Where the hose leaves a pool cleaner's head, a tube has to turn endlessly without coming out. This part retains it and also clamps the neck shell below. Take the shell's top face, 51 mm across inside its rounded edge, as zero. The fixed pipe has a round 44 × 3 male thread, 1 mm deep, from 3 to 15 mm, and ends at 18 mm under a 2 mm washer. Two pawls on the pipe, 45.9 mm across their tips, reach up to 2.3 mm. The turning tube is 38 mm wide, with a shoulder 42 mm across between 20 and 23.5 mm. The hose pulls with 60 N and jerks up to eight times a second, in sun and pool water. Build rate: 50,000 a year, screwed on by hand.

Two faces matter here: the rim that bears on the shell and the lip over the shoulder. With the rim at zero, the lip starts at 24.1 mm, which leaves the shoulder 0.6 mm of end play so that clamping never brakes the swivel. The lip is 3.9 mm thick, with a 38.6 mm hole. A 60 N pull on about 150 mm² of contact is 0.4 MPa.

The cap is of UV-stabilised PP, as plain PP turns brittle in the sun. PP is springy enough to strip the thread off a plain core: 1 mm on a 21 mm radius is 5% of strain, about the limit. That saves an unscrewing mould, and the overlap with the pipe's thread is about 0.8 mm.

The cap is 49.5 mm across and 28 mm high. Twelve flutes in its mouth click over the pawls with 0.4 mm of bite, every 30° or 0.25 mm of travel, so the jerks can't unscrew it. The top edge is rounded to 2 mm.

CAD program (build123d, mm):

```python
"""Swivel cap. Screws onto the outer pipe, clamps the hub and keeps the outlet in.

Stations (_S) are heights along the neck: the shell's top face is at 317, and the part's origin lies there.
"""

import math
from build123d import *

DRAFT = math.tan(math.radians(0.6))
PLAY = 0.3
THREAD_DEPTH = 1
THREAD_GAP = 0.1
FLANK_PLAY = 0.25
CAP_THREAD = 44
FINE_PITCH = 3
FLUTE_R = 1.4
FLUTE_DEPTH = 0.65
PAWL_H = 2.3
CAP_FLUTES = 12
PIPE_TOP_S = 335
HUB_S = (218.5, 317)
CAP_D, CAP_TOP_S = 49.5, 345
CAP_MOUTH_D = 45.1
OUTLET_D = 38
SHOULDER_D, SHOULDER_T, WASHER_T, END_PLAY = 42, 3.5, 2, 0.6
SHOULDER_S = PIPE_TOP_S + WASHER_T


def outline(points, plane):
    """A polygon on a plane."""
    return Face(Wire.make_polygon([plane.from_local_coords(p) for p in points]))


def half_section(points, datum=0):
    """The section (radius, station) of a round piece whose origin lies at the datum."""
    return outline([(r, s - datum) for r, s in points], Plane.XZ)


def nut_r(major, depth):
    """Radius of a nut's drafted bore, so far before the inner end of its thread."""
    return major / 2 + THREAD_GAP + depth * DRAFT


def thread_ridge(major, pitch, start, turns, male, datum, depth=THREAD_DEPTH, pushed=1):
    """A right-hand round thread that begins at a station, in half turns; a nut is drawn tight, pushed up (1) or down (-1) against the male's flank."""
    r, way = major / 2, 1 if male else -1
    crest = r if male else nut_r(major, turns * pitch) - depth
    half = lambda at: pitch / 4 - FLANK_PLAY / 2 + way * (r - (THREAD_DEPTH - THREAD_GAP) / 2 - at)
    root, bend = crest - way * (depth + 0.15), crest - way * half(crest) * math.sqrt(0.5)
    low, low_bend, high_bend, high = [(at, 0, side * half(at)) for at, side in ((root, -1), (bend, -1), (bend, 1), (root, 1))]
    section = Face(Wire([Edge.make_line(low, low_bend), Edge.make_three_point_arc(low_bend, (crest, 0, 0), high_bend),
                         Edge.make_line(high_bend, high), Edge.make_line(high, low)]))
    ridge = Solid.sweep(section, Edge.make_helix(pitch, pitch / 2, r), is_frenet=True)
    phase = 17 + 360 * start / pitch + (0 if male else 180)
    first = start - datum + (0 if male else pushed * FLANK_PLAY)
    return [ridge.moved(Pos(0, 0, first + k * pitch / 2) * Rot(0, 0, phase + 180 * k)) for k in range(round(2 * turns))]


low, r, mouth, start, turns = HUB_S[1], CAP_D / 2, CAP_MOUTH_D / 2, HUB_S[1] + 4.5, 3.5
thread = lambda s: (nut_r(CAP_THREAD, start + turns * FINE_PITCH - s), s)
lip, bore = SHOULDER_S + SHOULDER_T + END_PLAY, OUTLET_D / 2 + PLAY
with BuildPart() as cap:
    revolve(half_section([(mouth + 0.5, low), (r, low), (r - (CAP_TOP_S - low) * DRAFT, CAP_TOP_S), (bore, CAP_TOP_S),
                          (bore + 0.05, lip + 0.5), (bore + 0.5, lip), (SHOULDER_D / 2 + 0.6, lip), thread(start + turns * FINE_PITCH),
                          thread(start), (mouth - 0.05, low + 2.7), (mouth + 0.05, low + 0.5)], low), Axis.Z)
    fillet(cap.edges().filter_by(GeomType.CIRCLE).group_by(Axis.Z)[-1].sort_by(SortBy.RADIUS)[-1], 2)
    with BuildSketch():  # flutes in the mouth
        with PolarLocations(mouth + FLUTE_DEPTH - FLUTE_R, CAP_FLUTES):
            Circle(FLUTE_R)
    extrude(amount=PAWL_H + 0.3, taper=1, mode=Mode.SUBTRACT)
    add(thread_ridge(CAP_THREAD, FINE_PITCH, start, turns, False, low))

result = cap.part
```
